A servo's gear train needs an intermediate gear that runs free on a fixed 1 mm steel pin, at about 450 rpm, and passes on 0.064 N m when the servo stalls. Its driver, on an axis 6.1 mm away, is a 10-tooth pinion of module 0.29 (25°, tips 3.62 mm, teeth up to z = 1.95) to be geared down 3.2:1; on that same axis it drives a 25-tooth wheel of module 0.37 (25°, tips 9.8 mm) that lies between z = 2.05 and 5.85 above this gear's underside. It stands on a hub 2.06 mm across, a fixed seat above it begins at z = 6.15, the housing is 10.4 mm wide inside, and 300,000 are needed a year, greased and in damp air.

Both meshes lie on the same side, one over the other, so this is a wheel with a pinion on top. Moulding them together in glass-filled nylon avoids a joint between them.

The wheel has 32 teeth, is 9.7 mm across and stops at z = 1.8, 0.25 mm under the wheel it drives. The pinion has 8 teeth and runs on to z = 5.85, so it covers the whole 3.8 mm face.

At stall the pinion passes on 43 N, about 68 MPa of bending at its roots. Its teeth are shifted outward by 0.2 modules to thicken the roots. Between them and the 1.04 mm bore there is still only 0.62 mm of rim, less than the tooth depth of 0.77 mm, and that is the weak spot.

A plain hub rises 0.1 mm above the teeth, so the hub and not the teeth rubs on the seat. It leaves 0.2 mm of end play.

The model, in build123d:

```python
"""Third gear."""

from collections import namedtuple
from math import acos, cos, degrees, pi, radians, tan
from build123d import *

WALL = 0.8  # leaves the widest wheel 0.2 a side
COVER_H = 5.5
MIDDLE_H = 10.2
SEAM = COVER_H + MIDDLE_H
TURRET_H = 9.6
ROOF = TURRET_H - WALL
CENTRES = 6.1
MOTOR_CENTRES = 5.7
Stage = namedtuple("Stage", "centres pinion wheel face angle shift pinion_tip wheel_tip")
STAGE_1 = Stage(MOTOR_CENTRES, 9, 48, 0.8, 20, 0.5, 2.38, 9.82)
STAGE_2 = Stage(CENTRES, 10, 38, 1, 20, 0.4, 3.26, 9.92)
STAGE_3 = Stage(CENTRES, 10, 32, 1.8, 25, 0.25, 3.62, 9.7)
STAGE_4 = Stage(CENTRES, 8, 25, 3.8, 25, 0.2, 3.82, 9.8)
BACKLASH = 0.03  # taken off the wheel's teeth; the bores' play adds to it
ROOT_CLEAR = 0.06  # under the mate's tips
ROOT_ROUND = 0.45  # modules
WHEEL_GAP = 0.25  # between wheels that lie over each other
END_PLAY = 0.2
RUNNING = 0.04  # moulded bore over its shaft; the bores are formed on ground core pins
THRUST_H = 0.1  # the hub over a pinion's teeth
THRUST_INSET = 0.05  # from the pinion's roots
DECK_BOSS_H = 0.15
GEAR_1_Z = SEAM + DECK_BOSS_H
GEAR_2_Z = GEAR_1_Z + STAGE_1.face + WHEEL_GAP
GEAR_3_Z = GEAR_2_Z + STAGE_2.face + WHEEL_GAP
PIN_D = 1
PIN_SEAT_H = 0.2
UP = (Align.CENTER, Align.CENTER, Align.MIN)


def level(z):
    return Plane.XY.offset(z)


def root_r(stage, pinion):
    return stage.centres - (stage.wheel_tip if pinion else stage.pinion_tip) / 2 - ROOT_CLEAR


def gear_outline(stage, pinion, facing):
    """Involute teeth with round roots. A pinion has a tooth, a wheel a gap, at the angle facing."""
    teeth, shift, tip, thinner = (stage.pinion, stage.shift, stage.pinion_tip / 2, 0) if pinion else (stage.wheel, -stage.shift, stage.wheel_tip / 2, BACKLASH)
    module, alpha = 2 * stage.centres / (stage.pinion + stage.wheel), radians(stage.angle)
    base, root = module * teeth / 2 * cos(alpha), root_r(stage, pinion)
    throat = root + ROOT_ROUND * module
    foot = max(base, throat)

    def involute(angle):
        return tan(angle) - angle

    def flank(r, middle, side):
        half = (pi / 2 + 2 * shift * tan(alpha) - thinner / module) / teeth + involute(alpha) - involute(acos(min(base / r, 1)))
        return Vector(r, 0).rotate(Axis.Z, middle + side * degrees(half))

    pitch, edges = 360 / teeth, []
    arcs = ((0, 0.1, 0.3), (0.3, 0.6, 1)) if pinion else ((0, 0.4, 1),)
    for k in range(teeth):
        middle = facing + pitch * (k if pinion else k + 0.5)
        for side in (-1, 1):
            edges += [Edge.make_three_point_arc(*[flank(foot + f * (tip - foot), middle, side) for f in arc]) for arc in arcs]
            if foot > throat:
                edges.append(Edge.make_line(flank(throat, middle, side), flank(foot, middle, side)))
        edges.append(Edge.make_three_point_arc(*[flank(tip, middle, side) for side in (-1, 0, 1)]))
        edges.append(Edge.make_three_point_arc(flank(throat, middle, 1), flank(root, middle + pitch / 2, 0), flank(throat, middle + pitch, -1)))
    with BuildSketch() as outline:
        add(Face(Wire(edges)))
    return outline.sketch


driven = STAGE_3
driving = STAGE_4
height = SEAM + ROOF - PIN_SEAT_H - END_PLAY - GEAR_3_Z
bore = PIN_D + RUNNING
wheel_meshes = 0
pinion_meshes = 0

with BuildPart() as gear:
    extrude(gear_outline(driven, False, wheel_meshes), amount=driven.face)
    with BuildSketch(level(driven.face)):
        add(gear_outline(driving, True, pinion_meshes))
    extrude(amount=height - THRUST_H - driven.face)
    Cylinder(root_r(driving, True) - THRUST_INSET, height, align=UP)
    Cylinder(bore / 2, height, align=UP, mode=Mode.SUBTRACT)

result = gear.part
```
